- Spaces one row of 5 mm balls between the fixed and middle rails of a slide. It also serves as the middle rail's end stop.
- Distances across are from the ball centre line. There is room for 1.9 mm towards the middle rail and 0.6 mm towards the fixed rail.
- Positions along are from the fixed rail's rear end. Fully out, a lug on the middle rail stands at 253 mm and a crimp in the fixed rail at 494 mm. The strip is caught between them with 50 N.
- The lug covers the band 0.35 to 1.35 mm towards the middle rail; the crimp, a 1 mm wall, reaches in to 1.15 mm on the same side.
- In that position the slide carries 150 N across its height, 365 mm ahead of the strip's middle.
- It is pushed in from the front, already loaded with balls.
- Greased, indoors; 200,000 a year.

Being the stop fixes the length: 494 − 253 = 241 mm. Within that I place twelve balls at 20.5 mm pitch. Their 225 mm spread brings the worst ball to about 115 N.

The part rubs on greased steel and takes only a light push, so it is acetal, injection-moulded flat with an edge gate at mid-length. It is 2 mm thick and reaches 1.6 mm towards the middle rail. That puts its ends squarely in the path of both lug and crimp and leaves clearance on either side.

Pockets are 5.2 mm, so the balls turn freely. At 7.4 mm wide the strip keeps 1.1 mm on each side of a pocket, 4.4 mm² in all, and 50 N gives 11 N/mm² there.

The last 3 mm at each end tapers by 0.6 mm a side, and one edge is chamfered by the same amount, to find the way into the rail.

The part in FreeCAD (millimetres):

```python
"""Ball strip. Lies flat; z = 0 is the face toward the middle rail."""

import FreeCAD as App
import Part
from FreeCAD import Vector

BALL_D = 5
STRIP_L = 241
STRIP_W = 7.4
STRIP_T = 2
STRIP_LEAD_L, STRIP_LEAD = 3, 0.6  # the ends are tapered and chamfered, to enter the fixed rail
STRIP_BALLS, STRIP_PITCH, POCKET_D = 12, 20.5, BALL_D + 0.2


def both_sides(half):
    """The corners of an outline that is symmetric about the centre line."""
    return half + [(x, -y) for x, y in reversed(half)]


side, tip = STRIP_W / 2, STRIP_W / 2 - STRIP_LEAD

corners = both_sides([(STRIP_L, tip), (STRIP_L - STRIP_LEAD_L, side), (STRIP_LEAD_L, side), (0, tip)])
outline = Part.makePolygon([Vector(x, y, 0) for x, y in corners + corners[:1]])
strip = Part.Face(outline).extrude(Vector(0, 0, STRIP_T))

top_end_edges = [e for e in strip.Edges if e.BoundBox.ZMin > STRIP_T / 2 and e.BoundBox.XLength < 0.01]
strip = strip.makeChamfer(STRIP_LEAD, top_end_edges)

first_x = STRIP_L / 2 - STRIP_PITCH * (STRIP_BALLS - 1) / 2
pockets = [
    Part.makeCylinder(POCKET_D / 2, STRIP_T + 2, Vector(first_x + i * STRIP_PITCH, 0, -1))
    for i in range(STRIP_BALLS)
]
strip = strip.cut(pockets)

result = strip
Part.show(result)
```
